A manipulator's forearm is a welded box that is deep near the elbow and shallow toward the wrist. One piece must close its underside where the depth changes. Coordinates are from the elbow pin, along the forearm and upward.

- Side plates: inner faces 190 mm apart. Their lower edge runs through (685, −243), (880, −190) and (1000, −110).
- Belly plate of the shallow part: starts at 940, underside at −100.
- Inner reinforcing plates rest on this piece along a line rising at 22.9° through (695, −221).
- Force along the piece: about 260 kN, compressive, when 2,000 kg hangs at the tip.
- The joint to the belly must carry that force across the full width.
- Quantity: 12 a year.

This is the bottom flange of the box at its step, so it must carry force and not merely cover a hole. A flat plate of S355, 190 wide and 12 thick, gives 260,000 / 2,280 = 114 MPa.

It is 316 mm long, which brings it past the start of the belly plate at 940 and lets it overlap from below. Laid at 22.9° a square end would touch the belly only along an edge. I grind a land at that angle on the upper corner, about 6 mm long. It lies flat on the belly and gives the cross weld a closed root. The side plates stand below the keel along its length, which leaves room for the long fillets. The blank is a laser-cut rectangle; the land is the only extra operation.

The part in build123d (millimetres):

```python
"""Forearm keel. The land on its end lies flat on the belly.

Drawn lying flat: the origin is the point (700, -232) from the elbow pin, x runs up the 22.9 degree slope, z into the box.
"""

from functools import cache
from build123d import *

FORE_IN = 95
FORE_SKIN = 12
FORE_BELLY = (940, 2770, -100)
FORE_KEEL, KEEL_L = (Vector(700, -232), Vector(985, -111.5)), 316  # it runs on to the belly and is welded across
FROM_END = (Align.MIN, Align.CENTER)


def left_of(way):
    return Vector(-way.Y, way.X)


@cache
def flat_bar(length, width, thickness):
    """From x = 0, centred across."""
    with BuildPart() as bar:
        with BuildSketch():
            Rectangle(length, width, align=FROM_END)
        extrude(amount=thickness)
    return bar.part


KEEL_WAY = (FORE_KEEL[1] - FORE_KEEL[0]).normalized()
KEEL_TOP = FORE_KEEL[0] + left_of(KEEL_WAY) * FORE_SKIN
KEEL_LAND_AT = (FORE_BELLY[2] - KEEL_TOP.Y) / KEEL_WAY.Y


def keel_blank():
    return flat_bar(KEEL_L, 2 * FORE_IN, FORE_SKIN)


with BuildPart() as keel:
    add(keel_blank())
    split(bisect_by=Plane((KEEL_LAND_AT, 0, FORE_SKIN), z_dir=(KEEL_WAY.Y, 0, KEEL_WAY.X)), keep=Keep.BOTTOM)

result = keel.part
```
